- Inner end of a detachable port wing panel; everything that joins panel to centre wing passes through it.
- Datum: joint plane, leading edge, flat underside; mm outboard, aft, up.
- Fits inside 0.5 skins of this outline: from 37.1 aft on the underside, R180/10.5°, R4.5/129.5°, R42/25°, R180/15.5°, R590/11°, 0.6 straights between, chord 245. A leading-edge strip fills the first 7.
- At 72/13: a 14 joining tube enters; the panel's own 16 spar starts 7 outboard.
- At 175/8: a 4 × 32 pin is held here and projects 20 inboard.
- At 116/12: a 14 × 7 plug. At 197/5.4: a fixed 2 hinge rod.
- A tongue 8 × 5.4, underside 2.6 up, centred 45 aft, enters 17; an M3 screw from below locks it 11 outboard.
- Panel twist 1 N·m. Rigged daily by hirers. 100 a year.

Hirers will push this joint together without looking, so the rib must guide as well as hold. Sockets at five places on a thin plate suit printed nylon.

The plate is 1.2 mm thick with a 1 mm rim, 5.8 mm deep, to glue under the skins. Four round windows lighten it.

The joining tube passes a 15.2 mm bore with room to spare, since the spar, not the rib, should carry its bending. The spar sits in a 16.2 mm socket 7 mm long. The pin has nearly 12 mm of boss, enough for the 10 N that 1 N·m makes over 103 mm.

The tongue's slot is 8.4 × 5.7 mm with a 45° lead-in. Its floor is 2 mm thick, and the lock screw clamps that floor to the tongue through a 3.4 mm hole.

The model, in build123d:

```python
"""Root rib port."""

import math
from build123d import *

BOND = 0.1
CHORD = 245
SKIN = 0.5
FLAT_FROM, LAND, RUN_OUT = 37.1, 0.6, 65.9
NOSE_STRIP = 7
FOIL_ARCS = [(180, 10.5), (4.5, 129.5), (42, 25), (180, 15.5), (590, 11)]
PANEL_GAP = 0.2
SPAR_AT = (72, 13)
SPAR_D = 16
JOINER_D = 14
LOCATOR_AT = (175, 8)
LOCK_X = 45
PANEL_PLUG_AT = (116, 12)
AILERON_AT = (197, 5.4)
PIN_D = 2


def way(angle):
    return Vector(math.cos(math.radians(angle)), math.sin(math.radians(angle)))


def block(x0, x1, y0, y1, z0, z1):
    return Solid.make_box(abs(x1 - x0), abs(y1 - y0), abs(z1 - z0), Plane((min(x0, x1), min(y0, y1), min(z0, z1))))


def rod(d, start, end):
    start, end = Vector(start), Vector(end)
    return Solid.make_cylinder(d / 2, (end - start).length, Plane(start, z_dir=end - start))


def foil_edges(inset=0):
    """The wing's outline in XY from the lower trailing edge round to the upper one, and its last point."""
    at, heading = Vector(FLAT_FROM, inset), 180
    edges = [Edge.make_line((CHORD, inset), at)]
    for k, (radius, angle) in enumerate(FOIL_ARCS):
        end = at + way(heading - angle / 2) * 2 * (radius - inset) * math.sin(math.radians(angle / 2))
        edges.append(Edge.make_tangent_arc(at, way(heading), end))
        heading -= angle
        at = end + way(heading) * (LAND if k < len(FOIL_ARCS) - 1 else RUN_OUT)
        edges.append(Edge.make_line(end, at))
    return edges, at


def foil(inset=0):
    """The wing's section in XY; inset, it ends where it is 1.2 deep."""
    edges, end = foil_edges(inset)
    if inset > 0:
        slope = way(180 - sum(angle for _, angle in FOIL_ARCS))
        end += slope * ((inset + 1.2 - end.Y) / slope.Y)
        edges = [Edge.make_line((end.X, inset), (FLAT_FROM, inset)), *edges[1:-1], Edge.make_line(edges[-1] @ 0, end)]
    return Face(Wire([*edges, Edge.make_line(end, edges[0] @ 0)]))


def spanwise(y):
    """The plane of a section at that span station: its x is aft, its y up."""
    return Plane(origin=(0, y, 0), x_dir=(1, 0, 0), z_dir=(0, -1, 0))


def wing_prism(y0, y1, inset=0):
    return Solid.extrude(spanwise(y0) * foil(inset), (0, y1 - y0, 0))


def across(d, x, z, y0, y1):
    """A cylinder along Y."""
    return rod(d, (x, y0, z), (x, y1, z))


def upright(d, x, y, z0, z1):
    return rod(d, (x, y, z0), (x, y, z1))


def either(piece, side):
    """The starboard piece (1), or its mirror image for port (-1)."""
    return piece if side > 0 else piece.mirror(Plane.XZ)


INSIDE = SKIN + BOND


def wing_core(y0, y1, end=CHORD):
    """The room between the skins, behind the leading edge's strip."""
    return wing_prism(y0, y1, INSIDE) & block(NOSE_STRIP + BOND, end, y0 - 1, y1 + 1, -1, 40)


LOCK_S = 11


def rib_room(y0, y1, keep):
    """The hollow of a printed rib, less what stays standing in it."""
    return (wing_prism(y0, y1, INSIDE + 1) & block(NOSE_STRIP + BOND + 1, 218, y0, y1, -1, 40)).cut(*keep)


def plug_pocket(y0, y1, grow=0):
    x, z = PANEL_PLUG_AT
    return block(x - 7.1 - grow, x + 7.1 + grow, y0, y1, z - 3.6 - grow, z + 3.6 + grow)


RIB_WINDOWS = [(22, 11, 11), (98, 13, 13), (140, 11, 13), (158, 9.5, 10)]
side = -1

keep = [across(SPAR_D + 3, *SPAR_AT, 0, 30), across(7, *LOCATOR_AT, 0, 30), across(6, *AILERON_AT, 0, 30), plug_pocket(0, 30, 1), block(LOCK_X - 6, LOCK_X + 6, 0, 30, 0, 9.6)]
with BuildPart() as root:
    add(wing_core(PANEL_GAP, 6))
    add(rib_room(1.4, 7, keep), mode=Mode.SUBTRACT)
    add([across(SPAR_D + 3, *SPAR_AT, 5, 14), across(7, *LOCATOR_AT, 5, 12), block(LOCK_X - 6, LOCK_X + 6, 5, LOCK_S + 6, INSIDE, 9.6)])
    add([across(SPAR_D + 2 * BOND, *SPAR_AT, 7, 20), across(JOINER_D + 1.2, *SPAR_AT, -1, 20), across(4 + BOND, *LOCATOR_AT, -1, 20), plug_pocket(-1, 20)], mode=Mode.SUBTRACT)
    add([block(LOCK_X - 4.2, LOCK_X + 4.2, -1, 30, 2.6, 8.3), upright(3.4, LOCK_X, LOCK_S, -1, 12), across(PIN_D + 2 * BOND, *AILERON_AT, -1, 20), *[across(d, x, z, -1, 2) for x, z, d in RIB_WINDOWS]], mode=Mode.SUBTRACT)
    with BuildSketch(spanwise(0)):  # the slot's lead-in
        with Locations((LOCK_X, 5.45)):
            Rectangle(10.4, 7.7)
    extrude(amount=-1.2, taper=45, mode=Mode.SUBTRACT)

result = either(root.part, side)
```
